Background: a track's idler wheel rides on a sliding carriage. Its axle runs in one pair of slots, and this part runs in a second pair 100 mm behind, to stop the carriage tipping.

Requirements, from the carriage's middle plane:
- Two fixed aluminium side plates, inner faces at ±22 mm, 6 mm thick, with slots 16.5 mm high.
- Between them, a yoke 20 mm wide with a 20.3 mm bore sits on the part.
- Outside them, two slider plates belong to the carriage. Their inner faces are at ±30 mm, they are 6 mm thick, and each has a 9 mm hole on the part's axis. They must not grip the side plates.
- The carriage must stay centred between the side plates while it slides 38 mm in all.
- A spring pushes the yoke forward 20 mm above the axle's line, with about 410 N, and the carriage slides as the suspension moves. When the track pulls hard, the carriage stands on a stop, and the push rises to as much as 2,700 N.
- Mud; 120 pieces a year.

The push's offset gives 2,700 × 20 = 54 N m. Over 100 mm that puts 540 N on the bar, 270 N in each slot. The round bar touches a slot's flat edge only along a line 6 mm long, so 270 N is 45 N/mm. For steel on aluminium the peak pressure is √(45 × 58,600 / (π × 8)), about 320 MPa. The plates' 6061-T6 begins to yield at about 1.67 × 240 = 400 MPa, so the edge holds.

The carriage stands still under that load. It slides under the spring's 410 N, which puts only 41 N in each slot. But on rough ground it slides all the time, and mud will wear the slots, so their play must be watched in service.

The middle is 20 mm thick, to fit the yoke, and 43.6 mm long. Its shoulders stand 0.2 mm off each side plate and keep the carriage centred. The 16 mm ends reach ±30 mm, so the slider plates clamp against the bar and stay 2 mm clear of the side plates.

M8 threads in both ends take the slider plates' screws and leave 4 mm of wall round them. The bar is turned from free-cutting steel and black zinc plated.

CAD program (CadQuery, mm):

```python
"""Guide bar."""

import cadquery as cq

FLOAT = 0.2  # gap between a shoulder and its side plate
LEAD = 0.5  # lead-in chamfer
PIN_THREAD = 12.5
PLATE_IN = 22
ARM_IN = 30
AXLE_BODY_D = 20
GUIDE_D = 16


def drill_point(d):
    return 0.3 * d


TAP_DRILL = {8: 6.8}
COARSE = {8: 1.25}


def blind_thread(m, depth, face):
    """(diameter, z) points of a blind tapped hole, from the face in to its drill point."""
    core, drilled = TAP_DRILL[m], depth + 3 * COARSE[m]
    return [
        (m, face),
        (m, face - depth),
        (core, face - depth),
        (core, face - drilled),
        (0, face - drilled - drill_point(core)),
    ]


half = [
    (AXLE_BODY_D, PLATE_IN - FLOAT),
    (GUIDE_D, PLATE_IN - FLOAT),
    (GUIDE_D, ARM_IN - LEAD),
    (GUIDE_D - 2 * LEAD, ARM_IN),
    *blind_thread(8, PIN_THREAD, ARM_IN),
]
profile = [(d, -z) for d, z in half[::-1]] + half

result = (
    cq.Workplane("XZ")
    .polyline([(d / 2, z) for d, z in profile])
    .close()
    .revolve(360, (0, 0, 0), (0, 1, 0))
)
```
